An actuator tilts a water nozzle by pushing on its hollow joint piece. This part grips the joint's collar from above and passes the push on. 200 a year.

Datum: the collar's axis and the middle of its width.
- Collar: 80 mm across, 14 mm wide, with a 6 mm dowel standing 8 mm out of its top.
- Lower clamp half: M6 threads 48 mm to each side; its face ends 0.5 mm below the axis.
- Two side plates carry the actuator's pin, 90 mm above the axis and 16 mm ahead. They must stand 20 mm apart, and are held by M5 bolts running across at 57 and 69 mm above the axis.
- Worst pushes at the pin: 1.0 kN forward together with 1.0 kN down, or 1.4 kN straight down; and the reverse of each.
- Open to water and heat; the grip must not slip.

The collar fixes the width at 14 mm, so the part is a flat profile, milled from 6061-T6 plate and anodised.

A half bore of 40 mm radius sits on the collar. The lower face stops 0.5 mm above the axis, which leaves a 1 mm gap to the other half, so the two M6 screws really clamp. Their holes lie in the middle of the 16 mm feet beside the bore. The dowel enters a blind reamed seat and takes the push along the collar that friction might not, as no shoulder stops the part there.

A riser 20 mm wide goes up to 76 mm; its sides set the distance between the plates. The push bends it most at its root, 47 mm up: 1,000 × 43 + 1,000 × 16 = 59 N·m. Over 20 × 14²/6 = 653 mm³ this is 90 MPa, a third of yield.

The arch keeps at least 7.9 mm of metal round the collar, with a rounded blend into the riser.

CAD program (CadQuery, mm):

```python
"""Yoke. x points up from the collar's axis, y across and z ahead; the middle of the collar's width lies at z = 46."""

from math import radians, tan
import cadquery as cq

SIDES = (-1, 1)
CLEAR = {3: 3.4, 4: 4.5, 5: 5.5, 6: 6.6, 8: 9, 10: 11}
DRILL_POINT = 140
REAM_STOCK = 0.3


def mirrored(half):
    return half + [(x, -y, *z) for x, y, *z in half[::-1]]


YOKE_Z = (39, 53)
YOKE_SEAT_R = 40
YOKE_MID = sum(YOKE_Z) / 2
YOKE_DOWEL = (6, 16)
YOKE_HALF = 56
YOKE_SPLIT = 0.5
YOKE_SHOULDER = 28
YOKE_BOLT_Y = 48
RISER_Y = 10
RISER_TOP = 76
EAR_BOLTS = (57, 69)
# a third number rounds that corner
YOKE_PLAN = mirrored([(RISER_TOP, RISER_Y), (47, RISER_Y, 3.5), (42, 27, 20), (YOKE_SHOULDER, 41, 3.5), (YOKE_SHOULDER, YOKE_HALF, 2), (YOKE_SPLIT, YOKE_HALF)])


def dowel_seat():
    """A reamed and blind hole along x, with the drill's point at its end."""
    r = YOKE_DOWEL[0] / 2
    depth = YOKE_DOWEL[1] / 2 + 1  # the dowels are shut in
    core = r - REAM_STOCK / 2
    deep = depth + 1.5
    tip = deep + core / tan(radians(DRILL_POINT / 2))
    return (
        cq.Workplane("XY", origin=(YOKE_SEAT_R - 0.5, 0, YOKE_MID))
        .polyline([(0, 0), (0, r), (depth, r), (depth, core), (deep, core), (tip, 0)])
        .close()
        .revolve(360, (0, 0), (1, 0))
    )


def make_yoke():
    width = YOKE_Z[1] - YOKE_Z[0]
    yoke = (
        cq.Workplane("XY", origin=(0, 0, YOKE_Z[0]))
        .polyline([p[:2] for p in YOKE_PLAN])
        .close()
        .extrude(width)
    )
    for x, y, *radius in YOKE_PLAN:
        if radius:
            corner = cq.selectors.NearestToPointSelector((x, y, YOKE_MID))
            yoke = yoke.edges("|Z").edges(corner).fillet(radius[0])

    collar = cq.Workplane("XY", origin=(0, 0, YOKE_Z[0])).circle(YOKE_SEAT_R).extrude(width)
    yoke_bolts = (
        cq.Workplane("YZ")
        .pushPoints([(s * YOKE_BOLT_Y, YOKE_MID) for s in SIDES])
        .circle(CLEAR[6] / 2)
        .extrude(YOKE_SHOULDER)
    )
    ear_bolts = (
        cq.Workplane("XZ")
        .pushPoints([(x, YOKE_MID) for x in EAR_BOLTS])
        .circle(CLEAR[5] / 2)
        .extrude(RISER_Y, both=True)
    )
    return yoke.cut(collar).cut(yoke_bolts).cut(ear_bolts).cut(dowel_seat())


result = make_yoke()
```
